Two of these hold the foot of a lift cylinder on a 6 mm steel wall; that makes 400 a year. Put the datum at the cylinder's pin, 20 mm thick and 40 mm in front of the wall.

The cylinder presses straight down with up to 31.4 kN, shared by the pair. Its eye has a radius of 22 mm and sits between them. Its base, 63 mm across, begins 26 mm above the pin and tilts by about 1.5° during the lift. A 5 mm keeper pin, 15 mm from the datum on the side away from the wall, locks the pin's head.

Lower down, a cross tube of 48 mm diameter swings past. At both ends of its travel its centre is 13.8 mm in front of the datum, at 138 and 222 mm below it; in between it is further from the wall. The wall is flat down to 269 mm below the pin.

Each ear takes 15.7 kN at 40 mm from the wall, a moment of 628 N m. A short ear would tear at a thin sheet: over two thirds of a 48 mm height the moment becomes a couple of about 20 kN. I let the ear run 283 mm down the wall, which brings that to about 3.3 kN.

The long tail has to pass the swinging tube, so it narrows from 64 mm at the pin to 25 mm, and stays nearly 5 mm clear of it. The corners of the waist have R40, to keep the step gentle.

It is laser-cut from 12 mm S355. Only the 5 mm keeper hole is drilled: at less than half the plate's thickness, a laser would not cut it true enough to grip a spring pin. The pin bears on it with 15,700/(20 × 12) = 65 MPa. The top ends 24 mm above the pin, just under the cylinder's base. The pin hole is reamed after welding, in line with its partner, because welding pulls the two apart.

The part in CadQuery (millimetres):

```python
"""Cylinder ear."""

import cadquery as cq

PIN_D = 20
KEEPER_R = 15
EAR_T = 12
EAR_R = 24
SPRING_PIN_D = 5
CRANK_Z = 225
BACK_X = 236
BOX_TUBE = (70, 40, 3)  # a rectangular tube: width, height, wall
CROSS_TUBE = (*BOX_TUBE[:2], 5)
CROSS_Z = 810
RAM_LUG_H = 26
CROSS_X, CROSS_FOOT = BACK_X + CROSS_TUBE[0] / 2, CROSS_Z - CROSS_TUBE[1] / 2
RAM_Z = (345, CROSS_FOOT - RAM_LUG_H)
FRAME_Z = (62, 915)
BULK_X = 311

back, foot, waist = BULK_X - CROSS_X, FRAME_Z[0] + 24 - RAM_Z[0], CRANK_Z - RAM_Z[0]
ear = (
    cq.Workplane("XZ")
    .polyline([(back, foot), (back, EAR_R), (-EAR_R, EAR_R), (-EAR_R, -70), (back - 25, waist), (back - 25, foot)])
    .close()
    .moveTo(0, 0)
    .circle(PIN_D / 2)
    .moveTo(-KEEPER_R, 0)
    .circle(SPRING_PIN_D / 2)
    .extrude(EAR_T / 2, both=True)
)
for u, v, r in ((-EAR_R, EAR_R, EAR_R), (-EAR_R, -70, 40), (back - 25, waist, 40)):
    ear = ear.edges("|Y").edges(cq.selectors.NearestToPointSelector((u, 0, v))).fillet(r)

result = ear
```
